Shaft between a worm reducer and the pinion that lifts a mast. Positions run along the shaft from the pinion teeth's middle.
- Reducer: hollow shaft, bore 30, from −188 to −68, with an 8 x 7 x 80 key. Its nearer bearing is at −92.
- Pinion: bore 30, from −20 to 40, with an 8 x 7 x 32 key; a set screw at 30 presses on the key.
- Outer bearing: bore 30, inner ring from 76 to 114, balls at 92.
- Encoder: hollow shaft, bore 12, from 116 to 165.
- Peak load: 223 Nm, and 6.6 kN across the shaft at the pinion, in both directions of travel.
- 60 a year; cement dust.

Three of the four neighbours have a 30 mm bore, so I keep one diameter, 29.98, from −190 to 114. Parts slide on from the ends without a shoulder in the way.

The load sits midway between bearings 184 apart: 6,600 × 184/4 = 0.30 kNm. Beside the pinion's keyway about 2.3 cm³ of section modulus remains, which gives 130 MPa in bending plus some 45 in torsion. C45 takes that with reversal.

The reducer's key seat is 80 long, centred at −128 in its bore. The pinion's seat runs from 5 to 37, so the set screw at 30 lands on the key. Past 114 the shaft steps down to a 12 mm stub that ends at 160, inside the encoder.

It is turned from each end and ground between centres, so the encoder stub runs true to the bearing seats. The key seats are milled.

The model, in FreeCAD:

```python
"""Pinion shaft."""

import FreeCAD as App
import Part
from FreeCAD import Vector

SHAFT_D, SHAFT_PLAY = 30, 0.02
KEY_W = 8
KEY_H = 7
KEY_SUNK = 4
KEY_LENGTH = 32
LONG_KEY = 80
REDUCER_SIDE = 56
CHEEK_Y = 60
CHEEK_T = 12
PINION_SHAFT_ENDS = (-190, 114)
ENCODER_STUB = (12, 160)
PINION_SEATS = [(-CHEEK_Y - CHEEK_T - REDUCER_SIDE, LONG_KEY), (21, KEY_LENGTH)]


def turned(radius, start, end, chamfered):
    """A cylinder along Z, with a 1 mm chamfer at each of the chamfered heights."""
    cylinder = Part.makeCylinder(radius, end - start, Vector(0, 0, start))
    rims = [
        e for e in cylinder.Edges
        if isinstance(e.Curve, Part.Circle)
        and any(abs(e.CenterOfMass.z - z) < 0.01 for z in chamfered)
    ]
    return cylinder.makeChamfer(1, rims)


def key_seats(seats):
    """Seats (z, length) on the +X side of a shaft along Z."""
    x, r = SHAFT_D / 2 - KEY_SUNK, KEY_W / 2
    slots = []
    for z, length in seats:
        low, high = z - length / 2, z + length / 2
        a, b = Vector(x, -r, low + r), Vector(x, r, low + r)
        c, d = Vector(x, r, high - r), Vector(x, -r, high - r)
        wire = Part.Wire([
            Part.Arc(a, Vector(x, 0, low), b).toShape(),
            Part.LineSegment(b, c).toShape(),
            Part.Arc(c, Vector(x, 0, high), d).toShape(),
            Part.LineSegment(d, a).toShape(),
        ])
        slots.append(Part.Face(wire).extrude(Vector(KEY_H, 0, 0)))
    return slots


def pinion_shaft():
    (start, end), r, stub, tip = PINION_SHAFT_ENDS, (SHAFT_D - SHAFT_PLAY) / 2, (ENCODER_STUB[0] - SHAFT_PLAY) / 2, ENCODER_STUB[1]
    body = turned(r, start, end, [start, end])
    return body.fuse(turned(stub, end, tip, [tip])).removeSplitter()


shaft = pinion_shaft()
for seat in key_seats(PINION_SEATS):
    shaft = shaft.cut(seat)

result = shaft
Part.show(result)
```
